This ring holds thin fixed blade rings at their height in a turbomolecular pump. Five rings and five blade levels form a stack, which an aluminium casing clamps from above with four M4 screws. Two of the rings are this part: 1,200 a year.

Take the top of the blade ring beneath as zero. That blade ring is 0.5 mm thick, 88.7 mm across and split into loose halves. It lies on a ring whose top 1.5 mm is stepped in to 88.9 mm. The next blade ring, or the casing's shoulder, comes at +10 mm. Whatever sits above has room for the same 88.9 mm step, 1.5 mm high.

The casing's bore is 92 mm. Inside, rotor blades 83 mm across spin at 69,000 rpm and need 0.75 mm all round. Axial gaps between fixed and moving blades are also 0.75 mm, so height errors count five times. It works in high vacuum, near a flange baked at 80 °C.

Height is what this ring is for. It is 10 mm between its clamping faces, held to 0.02 mm; five such errors add up to 0.1 mm, against blade gaps of 0.75 mm. I turn it from 6061-T6 tube. Being aluminium like the casing, it grows with it in the bake, so the clamping stays much the same.

The bore is 84.5 mm, 0.75 mm clear of the rotor's tips. The outside is 91.9 mm, which slides into the 92 mm casing and is centred by it.

A lip 89 mm inside hangs 1.5 mm below the lower face. Its first 0.5 mm surrounds the two blade halves, so they cannot drift outward before they are clamped. The other 1 mm goes over the step of the ring beneath. That step is 1.5 mm high, so the lip ends 0.5 mm short of its foot and the clamping force passes only through the blade rims. The top carries the same 88.9 mm step.

CAD program (CadQuery, mm):

```python
"""Upper spacer."""

import cadquery as cq

SLIP = 0.05
STACK_D = 92
ROTOR_TOP = 138
TIP_D = 83
INLET_ROW = (7, 40, 48, 30)
UPPER_ROW, MIDDLE_ROW, LOWER_ROW = (4.5, 30, 54, 30), (3, 25, 58, 27), (3, 20, 64, 24)
UPPER_STATOR, LOWER_STATOR = (4.5, 35, 52, 28), (3, 20, 62, 28)
ROWS = [INLET_ROW, UPPER_ROW, MIDDLE_ROW] + 3 * [LOWER_ROW]
STATORS = 2 * [UPPER_STATOR] + 3 * [LOWER_STATOR]
GAP, NEST_D, NEST_H = 0.75, 89, 1.5
SHEET = 0.5
ROW_Z = [ROTOR_TOP - sum(r[0] for r in ROWS[:i + 1] + STATORS[:i]) - 2 * GAP * i for i in range(len(ROWS))]
STATOR_Z = [z - GAP - stator[0] for z, stator in zip(ROW_Z, STATORS)]
SPACER_Z = [z + SHEET for z in STATOR_Z]
UPPER_SPACER_H = STATOR_Z[0] - SPACER_Z[1]
SHROUD_D = TIP_D + 2 * GAP


def spacer_corners(high):  # its lip goes round the stator halves and nests on the ring below
    outside, step = STACK_D - 2 * SLIP, NEST_D - 2 * SLIP
    return [(outside, -NEST_H), (outside, high - NEST_H), (step, high - NEST_H), (step, high),
            (SHROUD_D, high), (SHROUD_D, 0), (NEST_D, 0), (NEST_D, -NEST_H)]


corners = spacer_corners(UPPER_SPACER_H)

body = (
    cq.Workplane("XZ")
    .polyline([(d / 2, z) for d, z in corners])
    .close()
    .revolve(360, (0, 0, 0), (0, 1, 0))
)

# outside edges, top of the step, mouth of the nest
body = body.edges(cq.selectors.RadiusNthSelector(-1)).chamfer(0.2)
body = body.faces(">Z").edges(cq.selectors.RadiusNthSelector(-1)).chamfer(0.2)
body = body.faces("<Z").edges(cq.selectors.RadiusNthSelector(0)).chamfer(0.2)

result = body
```
